A vane motor's turning part also carries the plate grab below it: 38 kN of pull, up to 940 N·m of torque and 10 kN·m of tilt. Heights count from the floor of its 50 mm high chamber, whose track runs from 90.1 to 108 mm in diameter: four vanes, 12 mm thick and 23 mm long, each on two 7 mm springs at 12 and 38; a 6 mm wear plate that forms the floor, bored 90.06 mm for the rotor; a 70 × 95 × 18 thrust bearing with its top at −7; bushes of 70 mm bore at −41 to −26 and 60 mm at 84.5 to 94.5; a 70 mm shaft seal at −47.6 to −43.4; a 70 mm swivel bore from 50 to 84.5, fed at 60.2 and 73.8; the housing's underside at −52; and a 69.5 mm socket from −74 down, with a 25 mm cross pin at −122 and, above the pin's two ends, notches in its rim 60 mm wide and 12 mm deep. Two separate oil lines at 350 bar must lead from the swivel to G1/4 outlets in the lower end, and to a second pair between housing and socket; 60 shafts are made a year.

Rotor and shaft are one piece, so no key or spline has to pass the torque. It is turned from quenched and tempered 30CrNiMo8 bar and ground between centres.

The 90 mm rotor has four slots, 12.06 mm wide, down to a radius of 21 mm. A 23 mm vane then sinks flush with 1 mm to spare. The slots are as high as the chamber, and their corners are broached square so that no oil gets round a vane.

Each oil line is drilled from both ends. Below, the holes lie 22 mm off the axis, which leaves 3.6 mm of wall beside the cross pin. At that offset they would leave only 1.1 mm of steel under the swivel's oil grooves above, so the upper holes lie 14.5 mm off and overlap the lower ones. Two round spot faces at −72, 21 mm across and with their floors 24 mm from the axis, carry the side outlets.

At the cross pin about 1,830 mm² of steel remains: 37,900 / 1,830 = 21 MPa. The tilt weighs far more, and it settles both the spot faces and the steel. Between two flats of the same depth, less the oil holes, the second moments would be 409,000 and 772,000 mm⁴ and their product 98,000 mm⁴, as the outlets lie skew. Tilt about 30° off square to the flats would load the corner beside an outlet most. There the section modulus would be about 12,500 mm³: 10,000,000 / 12,500 = 800 MPa, against a yield point of 650 MPa for 42CrMo4 of this size. That is a factor of 0.8 where 1.5 is wanted. With the spot faces the moments are 759,000 and 818,000 mm⁴, the product is 188,000 mm⁴ and the least modulus about 17,400 mm³: 10,000,000 / 17,400 = 575 MPa. The pull adds 15 MPa, and 42CrMo4 would still reach only 650 / 590 = 1.1. So the steel is 30CrNiMo8, quenched and tempered to a yield point of at least 900 MPa, which it reaches in bar up to 100 mm: 900 / 590 = 1.5. Three seal grooves part the two oil grooves from each other, from the motor below and from the bush above.

The model, in CadQuery:

```python
"""Rotor shaft."""

from math import cos, radians, sin, tan
import cadquery as cq

LEAD = 1
M16_FINE = (16, 1.5, 14.5)  # d, pitch, core
G14 = (13.16, 1.337, 11.8)
UP, DOWN = (0, 0, 1), (0, 0, -1)
SIDES = (-1, 1)


def polar(r, angle, z):
    return (r * cos(radians(angle)), r * sin(radians(angle)), z)


STEM_D = 69  # the 69 mm standard shaft of rotators
CROSS_PIN_D = 25
CROSS_PIN_Z = 1278  # in the whole grab's heights, where the chamber's floor, z = 0 here, lies at ROTATOR_Z
ROTATOR_Z = 1400
RING_H = 50
BASE_H = 52
ROTOR_D = 90
OIL_FILM = 0.03
VANE_ANGLES = range(45, 360, 90)
VANE_T = 12
SLOT_FLOOR = 21
SLOT_PLAY = 0.06
SPRING_POCKET_D = 8
SPRING_PITCH = 26
ROTOR_POCKET = 2
WEAR_PLATE_T = 6
THRUST, RADIAL, TOP_BUSH, THRUST_WASHER_T = (70, 95, 18), (70, 75, 15), (60, 65, 10), 5.3
THRUST_AT = -WEAR_PLATE_T - LEAD - THRUST[2]
THRUST_JOURNAL = THRUST[0] + 0.01
BUSH_PLAY = 0.05
RADIAL_JOURNAL, SPIGOT_D = RADIAL[0] - BUSH_PLAY, TOP_BUSH[0] - BUSH_PLAY
JOURNAL_D, JOURNAL_TOP, SPIGOT_TOP, STEM_END = 70, 84, 94, -155
SWIVEL_D = JOURNAL_D - 0.14  # clear of its bore: the bushes guide it
OPEN_GROOVE_Z = 60.2
CLOSE_GROOVE_Z = 73.8
OIL_GROOVE_W = 5.6
OIL_GROOVE_D = 58
CROSS_HOLE_ANGLE = 20
SWIVEL_SEALS, SWIVEL_SEAL_W, SWIVEL_SEAL_D = (52.5, 65.4, 78.3), 3.2, 62.5  # ISO 7425-1
PASSAGE_Y, PASSAGE_L, RISER_Y, RISER_L = 22, 118, 14.5, 138  # each oil way is drilled from both ends
SIDE_PORT_X, SIDE_PORT_Y, SIDE_PORT_Z, SIDE_SPOT_D = 24, 14, -72, 21  # the spot face takes an adaptor's 18.9 mm collar; a flat would leave too little steel against the tilt


def drilling(at, along, d, depth, pointed=False):
    """The cutter of a hole, begun 3 mm before its mouth."""
    tip = d / 2 / tan(radians(59)) if pointed else 0
    cutter = (
        cq.Workplane("XZ")
        .polyline([(0, -3), (d / 2, -3), (d / 2, depth), (0, depth + tip)])
        .close()
        .revolve(360, (0, 0), (0, 1))
    )
    return cq.Workplane(obj=cutter.val().moved(cq.Plane(origin=at, normal=along).location))


def tapped(at, along, thread, depth, drilled, pointed=False):
    d, _, core = thread
    return drilling(at, along, core, drilled, pointed).union(drilling(at, along, d, depth))


ROTOR_FOOT, ROTOR_TOP = THRUST_AT + THRUST[2], RING_H - OIL_FILM
THRUST_STEP = ROTOR_FOOT - THRUST_WASHER_T - LEAD
# half sections through (diameter, z)
STEM_PROFILE = [(STEM_D - 4.1, STEM_END), (STEM_D - 0.1, STEM_END + 2), (STEM_D - 0.1, -BASE_H - 4), (RADIAL_JOURNAL, -BASE_H - 1), (RADIAL_JOURNAL, THRUST_STEP),
                (THRUST_JOURNAL, THRUST_STEP), (THRUST_JOURNAL, ROTOR_FOOT), (ROTOR_D - 2 * LEAD, ROTOR_FOOT), (ROTOR_D, ROTOR_FOOT + LEAD)]
JOURNAL_PROFILE = [(SPIGOT_D - 2 * LEAD, SPIGOT_TOP), (SPIGOT_D, SPIGOT_TOP - LEAD), (SPIGOT_D, JOURNAL_TOP),
                   (SWIVEL_D - LEAD, JOURNAL_TOP), (SWIVEL_D, JOURNAL_TOP - LEAD / 2), (SWIVEL_D, ROTOR_TOP), (ROTOR_D, ROTOR_TOP)]
SWIVEL_GROOVES = [*[(SWIVEL_SEAL_D, z, SWIVEL_SEAL_W) for z in SWIVEL_SEALS], *[(OIL_GROOVE_D, z - OIL_GROOVE_W / 2, OIL_GROOVE_W) for z in (OPEN_GROOVE_Z, CLOSE_GROOVE_Z)]]
SPRING_HEIGHTS = [RING_H / 2 + s * SPRING_PITCH / 2 for s in SIDES]

# 30CrNiMo8, quenched and tempered to a yield point of at least 900 MPa
section = [(0, STEM_END), *STEM_PROFILE, *reversed(JOURNAL_PROFILE), (0, SPIGOT_TOP)]
shaft = (
    cq.Workplane("XZ")
    .polyline([(d / 2, z) for d, z in section])
    .close()
    .revolve(360, (0, 0), (0, 1))
)

for floor, start, width in SWIVEL_GROOVES:
    shaft = shaft.cut(
        cq.Workplane("XY").workplane(offset=start).circle(ROTOR_D / 2).circle(floor / 2).extrude(width)
    )

# The vane fills its slot to its square ends, so that no oil passes over or under it.
vane_slots = (
    cq.Workplane("XY")
    .polarArray(SLOT_FLOOR + ROTOR_D / 2, VANE_ANGLES[0], 360, len(VANE_ANGLES))
    .rect(ROTOR_D, VANE_T + SLOT_PLAY)
    .extrude(RING_H)
)
shaft = shaft.cut(vane_slots)  # milled, and its corners broached
for a in VANE_ANGLES:
    for z in SPRING_HEIGHTS:
        shaft = shaft.cut(drilling(polar(SLOT_FLOOR, a, z), polar(-1, a, 0), SPRING_POCKET_D, ROTOR_POCKET))

for s in SIDES:
    side_spot = drilling((s * STEM_D / 2, -s * SIDE_PORT_Y, SIDE_PORT_Z), (-s, 0, 0), SIDE_SPOT_D, STEM_D / 2 - SIDE_PORT_X)
    side_port = tapped((s * SIDE_PORT_X, -s * SIDE_PORT_Y, SIDE_PORT_Z), (-s, 0, 0), G14, 14, SIDE_PORT_X + 6)
    shaft = shaft.cut(side_spot).cut(side_port)

for s, z in zip(SIDES, (OPEN_GROOVE_Z, CLOSE_GROOVE_Z)):  # opening, closing
    shaft = shaft.cut(tapped((0, s * PASSAGE_Y, STEM_END), UP, G14, 14, PASSAGE_L, pointed=True))
    shaft = shaft.cut(tapped((0, s * RISER_Y, SPIGOT_TOP), DOWN, M16_FINE, 13, RISER_L, pointed=True))
    for a in (s * 90 - CROSS_HOLE_ANGLE, s * 90 + CROSS_HOLE_ANGLE):
        shaft = shaft.cut(
            drilling(polar(OIL_GROOVE_D / 2, a, z), polar(-1, a, 0), OIL_GROOVE_W - 0.2, OIL_GROOVE_D / 2 - RISER_Y, pointed=True)
        )

stem_hole = drilling((STEM_D / 2, 0, CROSS_PIN_Z - ROTATOR_Z), (-1, 0, 0), CROSS_PIN_D, STEM_D)
shaft = shaft.cut(stem_hole)

result = shaft
```
